A robot's wrist flips a tool plate by a quarter turn. An air cylinder's rod pulls and pushes a crank pin on that plate through this link.

- Distance between the two pins: 32 mm. Both are 6 mm dowels of unhardened steel (ISO 2338).
- Crank pin: fixed in two lugs of the plate, whose inner faces are 24 mm apart. The link turns on it.
- Rod end: a flat eye, 8 mm thick and 12 wide, ending 6 mm beyond its pin's centre. Toward the rod its flats stop 6.5 mm from that centre, where it becomes 12 mm round. The eye turns on its 20 mm long dowel, which the link must hold.
- The link swings up to 16 degrees from the rod.
- Force: 830 N pulling, 900 N pushing, twice in a cycle of 8 s.

Make it for 300 robots a year. It works in oily, dusty air.

The flat eye of the rod calls for a fork at one end, and the wide gap between the lugs allows a broad bearing at the other. The link is milled from C45 bar and blackened.

It is 23.8 mm wide, which leaves 0.1 mm to each lug, so the lugs keep it in line. Both ends are rounded to 6 mm about their pins.

The lower bore is 6.05 mm and runs on the crank pin over the whole width: 900 N on 6 x 23.8 mm is about 6 MPa. The upper bores are reamed 0.01 mm under size and grip the dowel.

The fork's slot is 8.2 mm wide and goes 10 mm below the upper pin. The eye's corners reach 8.5 mm from that pin, so it can swing freely. The fork's arms are 7.8 mm thick. Beside the pin they leave 94 mm² of steel, at just under 10 MPa.

On a soft pin and without grease, the lower bore would wear too fast. Link and crank pin are both soft steel and rub about 5.3 mm at each flip (the plate turns 90 degrees, and the link 11 the other way), 900 times an hour: 4.8 m an hour, or 29 km in 6,000 hours. So a 3 mm hole leads grease from one side into the middle of the lower bore. It lies square to the pull and push, which leaves the loaded parts of the bore whole. The link is fitted with this hole facing away from the plate, where a grease gun's needle reaches it while the plate stands upright. It is greased at assembly and then every 500 hours. Both dowels are still soft: before the link is made, the wrist's designer must change them to hardened ones of the same size (ISO 8734), which fit the same bores.

The part in build123d (millimetres):

```python
"""Wrist link."""

import math
from build123d import *

def both(size, centre=0):
    return centre - size, centre + size


RUNNING = 0.05
PRESS_STEEL = 0.01
WRIST_HALF = 22
PIN_D = 6
LINK_LENGTH = 32
EYE_T = 8
FLIP_LUGS = (12, WRIST_HALF - 0.1)
ADD = Mode.ADD
CUT = Mode.SUBTRACT


def across(axis, level):
    return {"X": Plane.YZ.offset(level), "Y": Plane.XZ.offset(-level), "Z": Plane.XY.offset(level)}[axis]


def oblong(us, vs, radius=0):
    return [(us[0], vs[0], radius), (us[1], vs[0], radius), (us[1], vs[1], radius), (us[0], vs[1], radius)]


def outline(corners):
    with BuildSketch() as sketch:
        with BuildLine():
            Polyline(*(corner[:2] for corner in corners), close=True)
        make_face()
        for radius in sorted({corner[2] for corner in corners if corner[2:] and corner[2]}):
            fillet([v for v in sketch.vertices() if any(c[2:] == (radius,) and math.dist(c[:2], (v.X, v.Y)) < 1e-4 for c in corners)], radius)
    return sketch.sketch


def prism(axis, corners, limits, mode=ADD):
    """An outline, extruded along an axis between two limits."""
    extrude(across(axis, sum(limits) / 2) * outline(corners), abs(limits[1] - limits[0]) / 2, both=True, mode=mode)


def rounds(axis, points, d, limits, mode=ADD):
    with Locations(across(axis, sum(limits) / 2)), Locations(*points):
        Cylinder(d / 2, abs(limits[1] - limits[0]), mode=mode)


def holes(axis, points, d, limits):
    rounds(axis, points, d, limits, CUT)


def lead_in(axis, points, d, face, depth):
    """A 45 degree chamfer at the mouth of bores."""
    radii = (d / 2 + abs(depth), d / 2)[:: 1 if (depth > 0) == (axis != "Y") else -1]
    with Locations(across(axis, face + depth / 2)), Locations(*points):
        Cone(*radii, abs(depth), mode=CUT)


def reamed(axis, points, d, limits):
    """Through holes H7, with a lead-in at each end."""
    holes(axis, points, d, limits)
    lead_in(axis, points, d, min(limits), 0.3)
    lead_in(axis, points, d, max(limits), -0.3)


width = both(FLIP_LUGS[0] - 0.1)
with BuildPart() as link:
    with BuildSketch(Plane.YZ), Locations((0, LINK_LENGTH / 2)):
        SlotCenterToCenter(LINK_LENGTH, 2 * PIN_D, rotation=90)
    extrude(amount=width[1], both=True)
    prism("Y", oblong(both(EYE_T / 2 + 0.1), both(10, LINK_LENGTH)), both(PIN_D), CUT)
    reamed("X", [(0, 0)], PIN_D + RUNNING, width)  # runs on the crank pin, which must become a hardened dowel
    holes("Y", [(0, 0)], 3, (0, PIN_D + 1))  # for grease; faces away from the tool plate
    reamed("X", [(0, LINK_LENGTH)], PIN_D - PRESS_STEEL, width)

result = link.part
```
